A robot's battery slides in on two rails and must not rattle on them while it runs. Something above the pack's leading end has to press it down, one piece on each side.

- Gap between the pack's top and the fixed plate above: 2 mm.
- Datum: the pack's middle is x = 0; its leading end, fully home, is y = 0, with y toward the handle.
- The plate offers a strip from x = 78 to 94 on each side, with an open window inside it.
- The pack's top is flat out to x = 87, then rounds off.
- Its leading edge has a 4 mm chamfer.
- The pack must slide freely by hand until its last 35 mm.
- It is changed several times on a race day.
- 3.5 kg pack, jolted at every step. 40 pieces a year.

Foam suits this job: it fills the gap whatever the pack's exact height, and it pushes gently enough for a hand to overcome. I cut it 3 mm thick for the 2 mm gap, so it is squeezed by a third. The pack's 4 mm chamfer is deeper than that 1 mm of squeeze, so the edge rides under the foam instead of tearing it.

Between the window at x = 78 and the end of the pack's flat top at 87 there are 9 mm, so the pad is 8 mm wide. It is 24 mm long and sits from y = 6 to 30, so the pack meets it only in its last 30 mm of travel.

Corners of 2 mm radius are less likely to peel. The outline is laser-cut from sheet, the pad is bonded to the plate, and slide tape on its face takes the rubbing.

The model, in CadQuery:

```python
"""Battery pad."""

import cadquery as cq

BATTERY_PAD = (8, 24, 3)


def make_battery_pad():
    """Keeps the battery's nose down on its rails; faced with slide tape.
    Drawn about its own middle, which goes to x = 83 or -83, y = 18 from the pack's datum. z is up: the tape is on z = 0, the plate on z = 3."""
    return (
        cq.Workplane("XY")
        .box(*BATTERY_PAD, centered=(True, True, False))
        .edges("|Z")
        .fillet(2)
    )


result = make_battery_pad()
```
